A sonar pole slides up and down in a nylon carrier on a survey boat. When its locking pin is pulled, only a stop at the top keeps pole and sonar from dropping into the water. Design that stop.

The pole is an aluminium tube, 20 mm outside and 15 inside. It is pushed up through the carrier from below, so the stop goes on afterwards. The tube's upper 13 mm can be threaded. The carrier's bore is 20.4 mm, with a flat seat round it 32 mm across; the stop lands on this. A clamp slit 5 mm wide cuts through bore and seat on one side. The sonar's cable comes up through the tube, and its 13 mm plug must pass after the stop is on. With payload, pole and head pull down with about 60 N. Salt spray, 20 boats a year, one each.

The stop has to be wider than the 20.4 mm bore, go on from above, and leave the tube open. A cap nut does all three.

It is 24 mm across and 14 high, with an M20 x 1 thread locked by adhesive. On the flat seat it bears over a ring 1.8 mm wide, broken by the slit: 60 N on 116 mm² is 0.5 MPa, which nylon carries easily. The lower edge stays unchamfered, because a chamfer would eat into that narrow ring; the top edge has one of 1 mm.

The bore is 12 mm deep, and its last 1.5 mm is relieved to 20.4 mm so that the thread can run out. The pole's end then seats firmly on the 2 mm roof. A 14 mm hole in the roof passes the plug.

I turn it from 6061-T6, like the pole, and anodise it. Seat, bore and thread come from one chucking, so the seat is square to the thread.

The part in CadQuery (millimetres):

```python
"""Pole cap."""

import cadquery as cq

POLE_D = 20
CAP_D, CAP_H, CAP_CHAMFER = 24, 14, 1  # a cap nut stands 2 proud of the pole's end, as its lower stop
CAP_DEPTH = 12
CAP_RELIEF = (20.4, 1.5)
CAP_HOLE = 14

relief_d, relief_w = CAP_RELIEF
cap = (  # screwed down until its roof meets the pole's end
    cq.Workplane("XY")
    .circle(CAP_D / 2)
    .extrude(CAP_H)
    .faces(">Z")
    .edges()
    .chamfer(CAP_CHAMFER)
    .cut(cq.Workplane("XY").circle(CAP_HOLE / 2).extrude(CAP_H))
    .cut(cq.Workplane("XY").circle(POLE_D / 2).extrude(CAP_DEPTH))
    .cut(cq.Workplane("XY", origin=(0, 0, CAP_DEPTH)).circle(relief_d / 2).extrude(-relief_w))
)

result = cap
```
